The clamping beam of a folding machine is a welded wedge: a floor plate 388 × 25 mm and a front plate that rises from it at 57 degrees. When the clamp presses, the finger holders' tails pull the floor plate down with up to 140 kN, spread over 1830 mm. The plate must stay straight between its braces, so it needs a stiffener.

Datum: the inner corner of the two plates.
- The pull acts 80 mm behind the corner.
- Four braces, each 55 mm wide, stand 330 and 680 mm to either side of the middle. Their undersides leave the floor plate 259 mm behind the corner and rise toward the front plate at 61 degrees.
- The end plates are 2007 mm apart.
- The stiffener goes in before the braces.
- 150 a year.

The longest free stretch of floor plate is the 660 mm between the inner braces. An upright bar is the cheapest way to stiffen it: the plate alone has a second moment of 0.5 million mm⁴, and with a 100 × 20 bar on edge it has 8.6 million, 17 times as much.

Treated as a simple beam with no help from the corner, that stretch sags 0.1 mm under 76 N/mm. The bare plate would sag 1.8 mm. The stress at the rib's top edge stays below 50 MPa.

The bar's rear face stands 200 mm behind the corner. There the braces' undersides are 107 mm up, so a height of 100 mm passes beneath them and the rib runs through in one piece. It is 1830 mm long, the length over which the load acts.

It is S355 flat bar, like the plates it is welded to, and only needs sawing to length.

CAD program (build123d, mm):

```python
"""Beam rib. The origin is the middle of its rear face's lower edge, on the floor plate 200 mm behind the corner; y runs to the rear and z up from the plate."""

from build123d import *

FINGERS = {76: 6, 102: 3, 127: 6, 153: 2}  # width: count, from the left
LENGTH = sum(w * n for w, n in FINGERS.items())
RIB_T = 20
RIB_W = 100


def block(x0, x1, y0, y1, z0, z1, mode=Mode.ADD):
    with Locations(((x0 + x1) / 2, (y0 + y1) / 2, (z0 + z1) / 2)):
        Box(abs(x1 - x0), abs(y1 - y0), abs(z1 - z0), mode=mode)


with BuildPart() as piece:
    block(-LENGTH / 2, LENGTH / 2, -RIB_T, 0, 0, RIB_W)

result = piece.part
```
